- A plastic fogging basin has a hand opening in its rear wall, closed by a cover on a foam gasket. This piece stiffens the wall from inside, so that the gasket seals all round.
- Wall: polypropylene, 3 mm, flat for 200 mm across. Opening 110 x 66 mm, R10; its centre is the datum.
- Four M4 studs pass through wall and frame at (±66, ±30).
- The gasket is 6 mm foam, squeezed to 4 mm at the studs. It presses with about 0.05 MPa between them.
- Room inside: a lid rib begins 44 mm above the centre, and a 12 mm inlet hole tops out 47 mm below it.
- It stays in chlorine or peroxide fog for the machine's life, and hands pass through it every day.
- 1,200 a year.

Thin polypropylene bows between studs 132 mm apart, and then the foam leaks. A metal ring behind the wall takes the bending.

Stainless 316 is chosen for the constant chlorine and peroxide fog. It resists chlorine better than 304 but is not proof against it: pits can start in the crevices under the ring and round the studs. Whether it lasts the machine's life is open, so a sample bolted to polypropylene must first stand in the strongest chlorine fog that will be used. The ring is flat, so it is laser cut from 3.04 mm sheet, tumbled to take the edges off for the hands that pass, and passivated.

The inside repeats the opening, 110 x 66 mm with R10, so nothing catches. The outside is 154 x 82 mm, which puts 11 mm of metal round each stud centre and keeps 3 mm under the lid's rib. The long bars are then 8 mm wide. Each end of the ring can tip about its two studs, so the bars count as merely resting there. With 0.05 MPa on that width, a bar sags 5 x 0.4 x 132⁴ / (384 x 193,000 x 18.7), about 0.44 mm. The foam is squeezed by 2 mm, so it stays pressed at mid-bar too. The same strip in polypropylene is over 100 times less stiff.

The stud holes are 4.5 mm.

The model, in CadQuery:

```python
"""Handhole frame. It backs the basin's wall against the gasket, and is bedded in silicone with its four studs."""

import cadquery as cq


def four(x, y):
    return [(x, -y), (-x, -y), (x, y), (-x, y)]


DECK_T = 3.04
CLEAR = {3: 3.4, 4: 4.5, 5: 5.5, 6: 6.6, 8: 9}
HANDHOLE = (110, 66, 10)
HANDHOLE_RIM = (154, 82, 6)
HANDHOLE_STUDS = four(66, 30)
thickness = DECK_T
stud_hole = CLEAR[4]


def rounded_plate(length, width, radius):
    return (
        cq.Workplane("XY")
        .box(length, width, thickness, centered=(True, True, False))
        .edges("|Z")
        .fillet(radius)
    )


ring = (
    rounded_plate(*HANDHOLE_RIM)
    .faces(">Z")
    .workplane(origin=(0, 0, thickness))
    .pushPoints(HANDHOLE_STUDS)
    .hole(stud_hole)
    .cut(rounded_plate(*HANDHOLE))
)

result = ring
```
